We need the transverse member of a delivery robot's welded steel chassis. One stands 130 mm ahead of the drive axle and one 130 mm behind; 100 a year. Heights are from the base plate's top, x from the centreline.

- Both side frames, at x = ±140, straddle it with notches 31 mm wide and 143 mm high.
- On top, at 142 mm, it takes the suspension bridges (M6 at x = ±170) and cover spacers (M4 at ±225), all 17 mm beyond its inner face.
- The side covers' inner faces lie at x = ±297, leaning in 3°. Each needs an M4 thread 97 mm up, 20 mm beyond the inner face.
- At the rear, 40 x 40 mm suspension arms pass through at x = ±170, 52 mm up, and move 5 mm up and down.
- Leads need 30 mm grommets. At the rear they sit at x = ±118 and -55, 108 mm up; at the front at -118, 108 mm up, and at ±112, 58.5 mm up.

Each spring pushes its bridge up with 126 N. Dry indoor use.

The notches leave room for an upright web with one flange on top, so I bend an L from 3 mm S235: 142 mm high, 30 mm deep and 550 mm long. It is laser-cut, and two tabs locate it in the base plate for welding.

The flange takes pressed-in nuts for bridges and spacers. At each end an ear is bent back from the web. It leans 3° with the cover, so the cover's screw pulls up flat.

The openings for the suspension arms are 46 x 60 mm. That leaves 3 mm at each side and 10 mm above and below, twice the arm's movement. Only the rear member needs them, but I cut them in both, so front and rear are one part turned round. With 100 a year, one blank and one bending sequence are worth more than two closed panels at the front.

CAD program (CadQuery, mm):

```python
"""Cross member, drawn in its rear place: z = 0 is the ground, 28 mm below the base plate's top, y = 0 is the drive axle, and +y points to the rear."""

import math
import cadquery as cq

WIDTH = 600
WALL, DRAFT = 3, 3  # vacuum-formed covers
APRON_Z = 25
BUMPER_Z = 58
BUMPER_H = 26
SKIRT_Z = BUMPER_Z + BUMPER_H + 0.5
SKIRT_INSET = -2
SLOT_Z = 173
EAR_AT = (150, 4)
EAR_H = 26
WINDOW_Z = 121
TYRE_D = 173
AXLE_Z = TYRE_D / 2
ROCKER_X = 170
CARRIER_W = 40
CARRIER_H = 40
CARRIER_ROOM = (3, 10)
CASTOR_H = 100
T, BEND_R = 3, 3
FLOOR_Z, LEDGE_Z = APRON_Z + T, SLOT_Z - WALL
FLANGE = 30
CROSS_Y, CROSS_X, CROSS_NUT_Y = 130, 275, 147
SPACER_X = 225
TAB_W = 30
TAB_H = 2.5
CROSS_TAB_X = 185
GROMMET_D = 30
WAY_X = 118
WAY_Z = 136
PACK_WAY_X = -55
MOTOR_WAY_X = 112
CLINCH = {4: (5.4, 7.9, 2), 5: (6.4, 8.7, 2), 6: (8.7, 11, 4)}  # self-clinching nuts: shank, body, height
SIDES = (1, -1)


def sin(angle):
    return math.sin(math.radians(angle))


def cos(angle):
    return math.cos(math.radians(angle))


def tan(angle):
    return math.tan(math.radians(angle))


SKIRT_SIDES = [
    cq.Plane(
        origin=(s * (WIDTH / 2 - SKIRT_INSET - (WINDOW_Z - SKIRT_Z) * tan(DRAFT)), 0, WINDOW_Z),
        xDir=(0, s, 0),
        normal=(s * cos(DRAFT), 0, sin(DRAFT)),
    )
    for s in SIDES
]


def window(x, y, radius=10):
    """A cutter for a rounded opening in the web between two x and two y."""
    return (
        cq.Workplane(CROSS_WEB)
        .center(sum(x) / 2, sum(y) / 2)
        .rect(abs(x[1] - x[0]), abs(y[1] - y[0]))
        .extrude(T)
        .edges("|Y")
        .fillet(radius)
    )


WAYS = [(s * x, z) for x, z in ((WAY_X, WAY_Z), (MOTOR_WAY_X, AXLE_Z)) for s in SIDES] + [(PACK_WAY_X, WAY_Z)]
CROSS_WEB = cq.Plane(origin=(0, CROSS_Y + T, 0), xDir=(1, 0, 0), normal=(0, -1, 0))
OUTER_R = BEND_R + T

cross = (
    cq.Workplane("YZ")
    .moveTo(CROSS_Y, FLOOR_Z)
    .lineTo(CROSS_Y, LEDGE_Z - OUTER_R)
    .tangentArcPoint((OUTER_R, OUTER_R))
    .lineTo(CROSS_Y + FLANGE, LEDGE_Z)
    .lineTo(CROSS_Y + FLANGE, LEDGE_Z - T)
    .lineTo(CROSS_Y + OUTER_R, LEDGE_Z - T)
    .tangentArcPoint((-BEND_R, -BEND_R))
    .lineTo(CROSS_Y + T, FLOOR_Z)
    .close()
    .extrude(CROSS_X, both=True)
)
cross = cross.union(
    cq.Workplane(CROSS_WEB)
    .pushPoints([(s * CROSS_TAB_X, FLOOR_Z - TAB_H / 2) for s in SIDES])
    .rect(TAB_W, TAB_H)
    .extrude(T)
)

for side in SKIRT_SIDES:  # ears for the skirt, leaning with its wall
    ear_plane = cq.Plane(
        origin=side.toWorldCoords((0, EAR_AT[1], 0)),
        xDir=side.zDir,
        normal=side.zDir.cross(cq.Vector(0, 1, 0)),
    )
    ear = (
        cq.Workplane(ear_plane)
        .moveTo(-FLANGE, CROSS_Y)
        .lineTo(-WALL - OUTER_R, CROSS_Y)
        .tangentArcPoint((OUTER_R, OUTER_R))
        .lineTo(-WALL, CROSS_Y + FLANGE)
        .lineTo(-WALL - T, CROSS_Y + FLANGE)
        .lineTo(-WALL - T, CROSS_Y + OUTER_R)
        .tangentArcPoint((-BEND_R, -BEND_R))
        .lineTo(-FLANGE, CROSS_Y + T)
        .close()
        .extrude(EAR_H / 2, both=True)
    )
    cross = cross.union(ear)

for s, side in zip(SIDES, SKIRT_SIDES):
    cross = cross.cut(
        cq.Workplane(side)
        .workplane(offset=-WALL)
        .moveTo(s * EAR_AT[0], EAR_AT[1])
        .circle(CLINCH[4][0] / 2)
        .extrude(-T)
    )

cross = cross.cut(cq.Workplane(CROSS_WEB).pushPoints(WAYS).circle(GROMMET_D / 2).extrude(T))
rocker_w = CARRIER_W + 2 * CARRIER_ROOM[0]
rocker_h = CARRIER_H + 2 * CARRIER_ROOM[1]
rocker_z = CASTOR_H - CARRIER_H / 2
for s in SIDES:
    # the rockers swing in the rear one's
    cross = cross.cut(
        window(
            (s * ROCKER_X - rocker_w / 2, s * ROCKER_X + rocker_w / 2),
            (rocker_z - rocker_h / 2, rocker_z + rocker_h / 2),
            CARRIER_ROOM[0],
        )
    )
    cross = cross.cut(window((s * 215, s * 255), (55, 140)))

for x, size in ((ROCKER_X, 6), (SPACER_X, 4)):
    cross = cross.cut(
        cq.Workplane("XY", origin=(0, 0, LEDGE_Z))
        .pushPoints([(s * x, CROSS_NUT_Y) for s in SIDES])
        .circle(CLINCH[size][0] / 2)
        .extrude(-T)
    )

result = cross
```
